- Top cover of a garden tiller's motor housing. Cooling air comes in here, rain should not.
- Datum: motor axis, z = 0 at the housing's foot; y rearward.
- The housing's roof is at z = 150, out to x = ±67.5 and from y = −58.5 to 56.
- Four bosses on it end at z = 169, at (±26, ±44), with 3.1 mm pilot holes.
- The fan's drum, 97 mm across, rises from the roof to z = 166 about the motor axis.
- A foam filter, 70 mm across and 8 mm thick, lies at z = 168 inside a ring 74 mm across and 172 high. The cap must keep it down, and users take the cap off to clean it.
- The front faces splashes from the tines; air should come from the rear and sides.
- Outdoor use, sun, occasional knocks.
- Yearly need: 50,000.

A moulded shell of black, UV-stabilised PP, 2.5 mm thick on top and up to 3.5 mm on the slopes, takes knocks and costs little at this volume. Plain PP would turn brittle in the sun. It slopes in toward the top, at z = 193, so water runs off.

Air enters by nine slots at the rear and five on each side, 6 mm wide at the mouth. They start at the lower edge, so the mould opens straight and needs no slides. The front has none; there a tongue drops to z = 137 and covers the joint against splashes. The skirt hangs about 4.6 mm clear of the roof's front edge, though, and a gap some 90 mm long behind the tongue would let in air and spray from below. A rib inside closes it. It is 1.7 mm thick at the ceiling, comes down to the roof at z = 150, 1 to 4 mm behind the roof's front edge, and joins the skirt at x = ±61, where the skirt rests on the roof.

Four wells take the screws down to the bosses at z = 169, so short 4.2 × 16 tapping screws do and their heads lie sunk.

Two ribs inside come down to z = 173.8 and squeeze the 8 mm filter by about 2 mm. That holds it without glue, and it lifts out once the cap is off. Three shallow grooves run along the top.

CAD program (CadQuery, mm):

```python
"""Cap."""

from math import cos, radians, tan
import cadquery as cq

WALL = 2.5
TOWER_TOP = 150
CAP = [(137, [(0, -68, 300), (33, -66, 4), (46, -60.5, 4), (70, -36, 16), (67, 57, 16)]), (167, [(0, -64, 300), (33, -62, 4), (43, -55, 4), (63, -32, 16), (62, 53, 16)]),
       (193, [(0, -21, 200), (24, -19, 4), (34, -16, 4), (48, -7, 8), (47, 44, 10)])]
CAP_SCREWS, CAP_BOSS_Z = (52, 88), 169
DRUM_ROOF = 163.5
FILTER_T = 8
FILTER_Z = DRUM_ROOF + 4.5
FRONT_RIB = [(30, -55, 0), (44, -52.4, 0), (55.6, -37.6, 0), (64, -36.3, 0), (64, -34.6, 0), (54.7, -36, 0), (43.1, -50.8, 0), (29.8, -53.3, 0)]  # right half, just behind the front edge of the housing's roof


def slope(angle):
    return tan(radians(angle))


def rounded(corners, inset=0, z=0):
    """A wire through anticlockwise corners (x, y, radius) at height z, drawn in by inset."""
    points = [cq.Vector(x, y) for x, y, _ in corners]
    outline = cq.Workplane("XY", origin=(0, 0, z))
    for k, (here, (_, _, r)) in enumerate(zip(points, corners)):
        come, go = (here - points[k - 1]).normalized(), (points[(k + 1) % len(points)] - here).normalized()
        half, hand = come.getAngle(go) / 2, 1 if come.cross(go).z > 0 else -1
        inward, r = (go - come).normalized(), r and max(r - hand * inset, 0.3)
        here = here + inward * (hand * inset / cos(half))
        start = here - come * (r * tan(half))
        outline = outline.lineTo(start.x, start.y) if k else outline.moveTo(start.x, start.y)
        if r:
            outline = outline.threePointArc(here + inward * (r * (1 / cos(half) - 1)), here + go * (r * tan(half)))
    return outline.close().val()


def oblong(x0, y0, x1, y1, r=0):
    return [(x0, y0, r), (x1, y0, r), (x1, y1, r), (x0, y1, r)]


def both_sides(half):
    """A whole outline from its right half."""
    return half + [(-x, y, r) for x, y, r in half[::-1] if x]


def blend(*wires):
    return cq.Solid.makeLoft(list(wires), True)


def drafted(corners, z0, z1, draft=1, inset=0):
    """An extrusion from z0 that narrows toward z1."""
    return blend(rounded(corners, inset, z0), rounded(corners, inset + abs(z1 - z0) * slope(draft), z1))


def post(at, d, z0, z1, draft=1):
    """A boss or core pin, d across at z1, that widens toward z0."""
    height = abs(z1 - z0)
    return cq.Solid.makeCone(d / 2, d / 2 + height * slope(draft), height, cq.Vector(*at, z1), cq.Vector(0, 0, z0 - z1))


def mirrored(points):
    return [(side * x, *rest) for x, *rest in points for side in (-1, 1)]


CAP_PLACES = mirrored([(CAP_SCREWS[0] / 2, y * CAP_SCREWS[1] / 2) for y in (-1, 1)])


def skin(levels, inset):
    """A faceted body through levels (z, half outline), drawn in by inset at its sides and top."""
    drops = [1 if inset else 0, *[0.6 * inset] * (len(levels) - 2), inset]
    return blend(*[rounded(both_sides(half), inset, z - drop) for (z, half), drop in zip(levels, drops)])


def cap_notches():
    """The skirt ends on the housing, but for the tongue in front."""
    low = CAP[0][0] - 1
    notches = cq.Workplane("XY", origin=(0, 0, low)).rect(260, 260).extrude(TOWER_TOP - low)
    notches = notches.cut(blend(rounded(oblong(-41, -140, 41, -50), z=low), rounded(oblong(-46, -140, 46, -49), z=TOWER_TOP)))
    for k in range(-4, 5):
        notches = notches.union(drafted(oblong(9 * k - 3, 47, 9 * k + 3, 130), TOWER_TOP - 1, TOWER_TOP + 13, 3))
    for x, y in mirrored([(90, 9 * k) for k in range(5)]):
        notches = notches.union(drafted(oblong(x - 34, y - 3, x + 34, y + 3), TOWER_TOP - 1, TOWER_TOP + 13, 3))
    return notches


def screw_well(at):
    return post(at, 9, CAP[-1][0] + 1, CAP_BOSS_Z + WALL)


top = CAP[-1][0]
room = cq.Workplane(obj=skin(CAP, WALL))
for at in CAP_PLACES:
    room = room.cut(post(at, 13, top, CAP_BOSS_Z))
for x in (-11.5, 11.5):  # hold the filter down
    room = room.cut(drafted(oblong(x - 0.85, -16, x + 0.85, 24), top, FILTER_Z + 0.72 * FILTER_T, 0.6))
room = room.cut(drafted(both_sides(FRONT_RIB), CAP_BOSS_Z + WALL, TOWER_TOP, 0.6))  # keeps out spray that comes up behind the tongue

cap = cq.Workplane(obj=skin(CAP, 0)).cut(room).cut(cap_notches())
for at in CAP_PLACES:
    cap = cap.cut(screw_well(at))
cap = cap.cut(cq.Workplane("XY", origin=(0, 0, CAP_BOSS_Z - 1)).pushPoints(CAP_PLACES).circle(4.6 / 2).extrude(top - CAP_BOSS_Z + 1))
for x in (-23, 0, 23):  # grooves along the top
    cap = cap.cut(drafted(oblong(x - 4.5, -30, x + 4.5, 34, 3), top + 1, top - 1.1, 35))

result = cap
```
